In a motion platform's leg, this case encloses the belt between motor and ball screw, and also passes the leg's load (5.7 kN of thrust, and 800 N sideways 1380 mm above its underside) from a flat drive plate above, 95.25 mm wide, to a foot block below. Taking the screw's axis and the drive plate's underside as datum, the belt on its pulley is 61 mm across and the pulley's hub reaches 30.5 mm down; the motor's axis lies 106 to 114 mm away, as the belt is set, and carries with it a 77 mm square nut plate, its corners rounded to 6 mm, just under the drive plate. Four M8 bolts on a 78 mm square round the screw clamp the stack, and the drive plate, which ends 168 mm out, has two M6 screws at 160 mm, 60 mm apart. The shop needs 300 a year, for dusty rooms.

A bent sheet cover would keep dust out but couldn't carry the leg, so the case is a solid part of the stack. I mill it from 6061 flat bar, 95.25 mm wide and 40 mm high, with the whole pocket cut from above in one clamping. For 300 a year a casting would need a pattern and still have to be faced.

The pocket is 34 mm deep. That gives the pulley's hub 3.5 mm of air and leaves a 6 mm floor. Round the screw its radius is 32 mm, 1.6 mm outside the belt; any more would eat into the 2.5 mm of metal left beside the M8 holes. At the motor it opens to 80 x 88 mm, so the nut plate keeps 1.5 mm at its sides, and 1.3 mm at its rounded corners, at both ends of its slide.

The far wall is 14 mm thick, enough for the two M6 threads, which are tapped 16 mm deep from the top.

The model, in build123d:

```python
"""Belt case. The screw's axis is x = y = 0 and the motor lies toward +y; z = 0 is the case's underside, and the drive plate's underside lies on z = 40."""

from build123d import *

CLEARANCE = {3: 3.4, 4: 4.5, 5: 5.5, 6: 6.6, 8: 9, 10: 11, 12: 13.5}
PITCH = {3: 0.5, 4: 0.7, 5: 0.8, 6: 1, 8: 1.25, 10: 1.5, 12: 1.75}
BLOCK = 95.25
CASE_H = 40
CASE_FLOOR = 6
CASE_END = 168
TIE = 39
CASE_THREAD = 16
MOTOR_Y = 112.1
POCKET_R = 32
POCKET_W = 80
POCKET_L = 88
POCKET_CORNER = 8
SLIDE_Y = MOTOR_Y - 2


def corners(x, y):
    return [(x, y), (-x, y), (-x, -y), (x, -y)]


def slab(x0, x1, y0, y1, z0, z1, mode=Mode.ADD):
    with Locations(((x0 + x1) / 2, (y0 + y1) / 2, (z0 + z1) / 2)):
        Box(abs(x1 - x0), abs(y1 - y0), abs(z1 - z0), mode=mode)


def outline(points, corner=0):
    with BuildSketch() as sketch:
        Polygon(*points, align=None) if sum(a[0] * b[1] - b[0] * a[1] for a, b in zip(points, [*points[1:], points[0]])) > 0 else Polygon(*points[::-1], align=None)
        if corner:
            fillet(sketch.vertices(), corner)
    return sketch.sketch


def turned(profile):
    """A round piece from its half section (r, z)."""
    with BuildPart() as piece:
        revolve(Plane.XZ * outline(profile), axis=Axis.Z)
    return piece.part


def tapped_hole(d, depth, pitch=None, drilled=None):
    """The cutter for a blind thread that starts at z = 0 and runs down, with the tap drill's hole and point."""
    pitch = pitch or PITCH[d]
    core, drilled = round(d - pitch + 0.01, 1) / 2, drilled or depth + 3 * pitch
    return turned([(0, 0), (d / 2, 0), (d / 2, -depth), (core, -depth), (core, -drilled), (0, -drilled - core * 0.6)])


CASE_HOLES = [(-30, CASE_END - 8), (30, CASE_END - 8)]


def belt_pocket():
    with BuildSketch() as pocket:
        with Locations((0, MOTOR_Y / 2)):
            SlotCenterToCenter(MOTOR_Y, 2 * POCKET_R, rotation=90)
        with Locations((0, SLIDE_Y)):
            RectangleRounded(POCKET_W, POCKET_L, POCKET_CORNER)
    return pocket.sketch


with BuildPart() as case:
    slab(-BLOCK / 2, BLOCK / 2, -BLOCK / 2, CASE_END, 0, CASE_H)
    extrude(Plane.XY.offset(CASE_H) * belt_pocket(), amount=CASE_FLOOR - CASE_H, mode=Mode.SUBTRACT)
    with Locations(*corners(TIE, TIE)):
        Hole(CLEARANCE[8] / 2)
    with Locations(*[(x, y, CASE_H) for x, y in CASE_HOLES]):
        add(tapped_hole(6, CASE_THREAD), mode=Mode.SUBTRACT)

result = case.part
```
